One see-through roof plate a year is needed for a small indoor robot. In mm from its centre, front −y, it holds three 13 mm swivel bearings at radius 58.5 (0, 120, 240°, all angles from the front), each pushing sideways with up to 42 N, and fits two pillars' 6 mm spigots at (36,−56) and (−12,92.5). Four sensor hoods below, 25.4 wide and 20 deep, have M3 threads at radius 90.8 (±30, ±120°). Two 20x40 servos, holes 10x49.5 apart, sit centred at (−27,5.5) and (−30,64.5), bodies upward; a 22.5x12 one, holes 28 apart, at (−3.5,−89). A 22 mm gas cartridge lifts out through the centre with a trigger arm at y −19 to −16, x −12.8 to 6.8, swinging 4 mm back; its clamps sit on M3 studs at (±25,−32). Above are a controller (M3 at (47.1,−16), (75.1,−16), (42,36)), a 20 mm wide battery at (9,59) with a 12 mm strap, its fence (M3 at (−9,37), (−9,81)) and a 6 mm switch at (36,76). Cables pass through the plate: a loom that needs 15 mm at (26,6), and leads that need 9 mm at each of (63,−27), (−2,−75) and (52,66).

So many openings in one flat plate suit laser cutting, and clear acrylic keeps the works visible. At 203.2 mm across, the deck just covers the hoods' outer corners: √(100.8² + 12.7²) = 101.6 mm.

Bearing and pillar seats need a true bore, so they are reamed after cutting. Their lower edges have a 0.3 mm lead-in, because the deck is lowered onto bearings and spigots. With 5 mm of sheet, the holes for the studs and controller can be tapped M3 directly.

Servo windows are 0.6 mm larger than the cases. The centre hole is 24 mm for the 22 mm cartridge. It runs forward into a stepped slot, so the trigger arm can swing and its hook can lift through. Two slots beside the battery take the strap.

The thinnest web, 1.35 mm, lies between the small servo's window and its screw holes. That servo's own hole spacing sets it, so those screws are tightened lightly.

The part in build123d (millimetres):

```python
"""Top deck."""

import math
from build123d import *

DECK_D, DECK_T = 203.2, 5
TOP_Z = 143
TOP_FACE = TOP_Z + DECK_T
DECK_HOLE = 3.6
M2_CLEAR = 2.2
CARTRIDGE_HOLE = 24
LOOM_HOLE, LOOM_AT = 15, (26, 6)
LEAD_HOLE, FRONT_LEAD_AT = 9, (63, -27)
SCANNER_LEAD_AT = (-2, -75)
SWITCH_LEAD_AT = (52, 66)
SWIVEL_CIRCLE, SWIVEL_ANGLES = 58.5, (0, 120, 240)
UPPER_D = 13
LEAD_IN = 0.3
PILLARS = [(36, -56), (-12, 92.5)]
PILLAR_HOLE = 6
HOOD_CIRCLE = 90.8
HOOD_ANGLES = (30, 120, 240, 330)
SERVO_L = 40
SERVO_W = 20
SERVO_AXIS = 10
SERVO_HOLES = (10, 49.5)
STEER_AT, TRIGGER_SERVO_AT = (-27, 15.5), (-30, 54.5)
MICRO_AT, MICRO_L, MICRO_W, MICRO_OFFSET, MICRO_HOLES = (2, -89), 22.5, 12, -5.5, 28
ANGLE_SCREW = (25, -32)
TRIGGER_Y = -22
ARM_W = 13.6
ARM_T = 3
HOOK_W = 3
BATTERY = (20, 70, 26)
BATTERY_AT = (9, 59)
STRAP_W = 12
FENCE_LUG_AT = (-18, 22)
SWITCH_AT, SWITCH_D = (36, 76), 6
BOARD_AT = (39.5, -18.6)
CONTROLLER_HOLES = [(7.62, 2.56), (35.56, 2.56), (2.54, 54.63)]
FLIP = Rot(180, 0, 0)


def polar(radius, angle, about=(0, 0)):
    return about[0] + radius * math.sin(math.radians(angle)), about[1] - radius * math.cos(math.radians(angle))


def row(count, pitch):
    return [((k - (count - 1) / 2) * pitch, 0) for k in range(count)]


def spot(place, x=0, y=0, z=0):
    return tuple((place * Pos(x, y, z)).position)


SWIVELS = [polar(SWIVEL_CIRCLE, a) for a in SWIVEL_ANGLES]
HOOD_SCREWS = [polar(HOOD_CIRCLE, a) for a in HOOD_ANGLES]
FENCE_LUGS = [(FENCE_LUG_AT[0], side * FENCE_LUG_AT[1]) for side in (-1, 1)]
FENCE_SCREWS = [(BATTERY_AT[0] + x, BATTERY_AT[1] + y) for x, y in FENCE_LUGS]
SERVOS = [Pos(*STEER_AT, TOP_FACE) * FLIP, Pos(*TRIGGER_SERVO_AT, TOP_FACE) * Rot(0, 180, 0)]
SERVO_MIDDLE = SERVO_L / 2 - SERVO_AXIS
SERVO_SCREWS = [spot(s, i * SERVO_HOLES[0] / 2, SERVO_MIDDLE + j * SERVO_HOLES[1] / 2)[:2] for s in SERVOS for i in (-1, 1) for j in (-1, 1)]
MICRO_SCREWS = [(MICRO_AT[0] + MICRO_OFFSET + x, MICRO_AT[1]) for x, _ in row(2, MICRO_HOLES)]
ANGLE_SCREWS = [(side * ANGLE_SCREW[0], ANGLE_SCREW[1]) for side in (-1, 1)]
BOARD_SCREWS = [(BOARD_AT[0] + x, BOARD_AT[1] + y) for x, y in CONTROLLER_HOLES]

with BuildPart() as deck:
    with BuildSketch(mode=Mode.PRIVATE) as centre:
        Circle(CARTRIDGE_HOLE / 2)
        with Locations((ARM_W / 2 + 1, TRIGGER_Y + 1)):
            RectangleRounded(ARM_W + 2, -TRIGGER_Y, 1, align=(Align.MAX, Align.MIN))
            RectangleRounded(ARM_W + 2 + 2 * HOOK_W, ARM_T + 4, 1, align=(Align.MAX, Align.MIN))
    with BuildSketch():
        Circle(DECK_D / 2)
        add(centre.sketch, mode=Mode.SUBTRACT)
        with Locations(LOOM_AT):
            Circle(LOOM_HOLE / 2, mode=Mode.SUBTRACT)
        with Locations(FRONT_LEAD_AT, SCANNER_LEAD_AT, SWITCH_LEAD_AT):
            Circle(LEAD_HOLE / 2, mode=Mode.SUBTRACT)
        with Locations(SWITCH_AT):
            Circle(SWITCH_D / 2 + 0.2, mode=Mode.SUBTRACT)
        with Locations(*HOOD_SCREWS, *SERVO_SCREWS, *FENCE_SCREWS):
            Circle(DECK_HOLE / 2, mode=Mode.SUBTRACT)
        with Locations(*ANGLE_SCREWS, *BOARD_SCREWS):
            Circle(1.5, mode=Mode.SUBTRACT)  # M3
        with Locations(*[spot(servo, 0, SERVO_MIDDLE)[:2] for servo in SERVOS]):
            RectangleRounded(SERVO_W + 0.6, SERVO_L + 0.6, 1, mode=Mode.SUBTRACT)
        with Locations((MICRO_AT[0] + MICRO_OFFSET, MICRO_AT[1])):
            RectangleRounded(MICRO_L + 0.6, MICRO_W + 0.6, 1, mode=Mode.SUBTRACT)
        with Locations(*MICRO_SCREWS):
            Circle(M2_CLEAR / 2, mode=Mode.SUBTRACT)
        with Locations(BATTERY_AT), GridLocations(BATTERY[0] + DECK_HOLE, 1, 2, 1):
            SlotCenterToCenter(STRAP_W + 1, DECK_HOLE, rotation=90, mode=Mode.SUBTRACT)
    extrude(amount=DECK_T, dir=(0, 0, 1))
    for places, d in ((SWIVELS, UPPER_D), (PILLARS, PILLAR_HOLE)):
        with Locations(*[Pos(*s) * FLIP for s in places]):
            CounterSinkHole(d / 2, d / 2 + LEAD_IN, counter_sink_angle=90)

result = deck.part
```
